- Purpose: centres and carries the end of an octagonal winding shaft, and turns a toothed ring with it.
- Datum: the crown's rear face, z = 0, against the ring's flange.
- Winding shaft: 48.8 mm across flats inside, 50 outside, flats at 22.5 degrees and every 45 from there. Its end must stop against the crown.
- Shaft seam: on the flat at 112.5 degrees, up to 10 mm wide, 0.6 mm inward.
- Toothed ring: sleeve 46.3 mm across, z = 0 to 8.7. Keys 4 mm wide reach radius 24.2 at 0, 180 and 270 degrees. A barb, radius 23.6 and 25 degrees wide, faces back at z = 2.6, at 112.5 degrees.
- Fixed motor tube: 45 mm across, from z = 9 forward; it must not be touched.
- Load: 123 N radial; torque only from friction, in the ring's bearing and the sensor.
- Damp, -10 to 60 °C; 60,000 a year.

The room between tube and shaft is thin, so the crown is a moulded acetal shell. Acetal takes up little water and keeps its fit.

The octagon is 48.5 mm across flats, 0.3 less than the shaft, and 14 mm long. Its wall is about 1.05 mm at the flats. The keyways lie behind the corners, where at least 0.95 mm remains outside them. The bore narrows with draft but still clears the tube by 0.5 mm at the nose.

One flat is cut away over 12 mm for the seam. The cut stops at the collar, which stays a closed ring 2.5 mm thick, and the ring's barb catches on it there. The collar is 53.5 mm across flats, so it stands 1.75 mm above the shaft and stops its end. Over about the front 9 mm the corners taper, which guides the shaft on.

CAD program (FreeCAD, mm):

```python
"""Crown."""

import FreeCAD as App
import Part
from FreeCAD import Vector
from math import cos, hypot, pi, radians, tan

DRAFT = 0.6
SLOPE = tan(radians(DRAFT))
SW50, SW50_WALL, SHAFT_PLAY = 50, 0.6, 0.3
OCTAGON = SW50 - 2 * SW50_WALL
CROWN_Z = -9
COLLAR_AF = 53.5
COLLAR_T = 2.5
CROWN_L = 16.5
CROWN_NOSE = 10.5
SEAM_GAP = 12
GAP_ANGLE = 112.5
COLLAR_R = 2.5
SLEEVE_D = 46.3
RING_KEY_W = 4
RING_KEY_R = 24.2
RING_KEYS = (0, 180, 270)  # the crown goes on in one position only

ORIGIN = Vector(0, 0, 0)
Z_AXIS = Vector(0, 0, 1)


def octagon(across_flats, radius, z):
    """An octagon with rounded corners."""
    distance = (across_flats / 2 - radius) / cos(pi / 8)
    arcs = []
    for i in range(8):
        angle = 45 * i
        center = App.Rotation(Z_AXIS, angle).multVec(Vector(distance, 0, 0)) + Vector(0, 0, z)
        arcs.append(Part.makeCircle(radius, center, Z_AXIS, angle - 22.5, angle + 22.5))
    edges = []
    for i, arc in enumerate(arcs):
        following = arcs[(i + 1) % 8]
        start = arc.valueAt(arc.LastParameter)
        end = following.valueAt(following.FirstParameter)
        edges += [arc, Part.makeLine(start, end)]
    return Part.Wire(edges)


def is_root(edge):
    """Tells the inside corners on top of the collar from its rim and the bore."""
    c = edge.CenterOfMass
    return abs(c.z - COLLAR_T) < 0.01 and 23.5 < hypot(c.x, c.y) < 26.5


nose = CROWN_L - CROWN_NOSE
inset = SLOPE * (CROWN_L - COLLAR_T)
body = Part.makeLoft(
    [
        octagon(OCTAGON - SHAFT_PLAY, 2, COLLAR_T),
        octagon(OCTAGON - SHAFT_PLAY - 2 * inset, 2 - inset, CROWN_L),
    ],
    True,
    True,
)
lead_in = Part.makeCylinder(OCTAGON, CROWN_NOSE, Vector(0, 0, nose)).cut(
    Part.makeCone(OCTAGON / 2 + 2, SLEEVE_D / 2 + 0.75, CROWN_NOSE, Vector(0, 0, nose))
)
body = body.cut(lead_in)

# gap for the winding shaft's seam
gap_top = SEAM_GAP / 2 + SLOPE * CROWN_L
gap = Part.Face(
    Part.makePolygon(
        [
            Vector(0, -SEAM_GAP / 2, COLLAR_T),
            Vector(0, SEAM_GAP / 2, COLLAR_T),
            Vector(0, gap_top, COLLAR_T + CROWN_L),
            Vector(0, -gap_top, COLLAR_T + CROWN_L),
            Vector(0, -SEAM_GAP / 2, COLLAR_T),
        ]
    )
).extrude(Vector(OCTAGON, 0, 0))
body = body.cut(gap.rotated(ORIGIN, Z_AXIS, GAP_ANGLE))

collar = Part.Face(octagon(COLLAR_AF, COLLAR_R, 0)).extrude(Vector(0, 0, COLLAR_T))
body = body.fuse(collar)

bore_r = (SLEEVE_D + 0.1) / 2
body = body.cut(Part.makeCone(bore_r, bore_r - SLOPE * CROWN_L, CROWN_L))

# keyways on the toothed ring
sections = []
for z in (0, -CROWN_Z):
    x = RING_KEY_R + 0.15 - SLOPE * z
    y = (RING_KEY_W + 0.15) / 2 - SLOPE * z
    sections.append(
        Part.makePolygon([Vector(0, -y, z), Vector(x, -y, z), Vector(x, y, z), Vector(0, y, z), Vector(0, -y, z)])
    )
keyway = Part.makeLoft(sections, True, True)
for angle in RING_KEYS:
    body = body.cut(keyway.rotated(ORIGIN, Z_AXIS, angle))

body = body.removeSplitter()
result = body.makeFillet(0.5, [edge for edge in body.Edges if is_root(edge)])
Part.show(result)
```
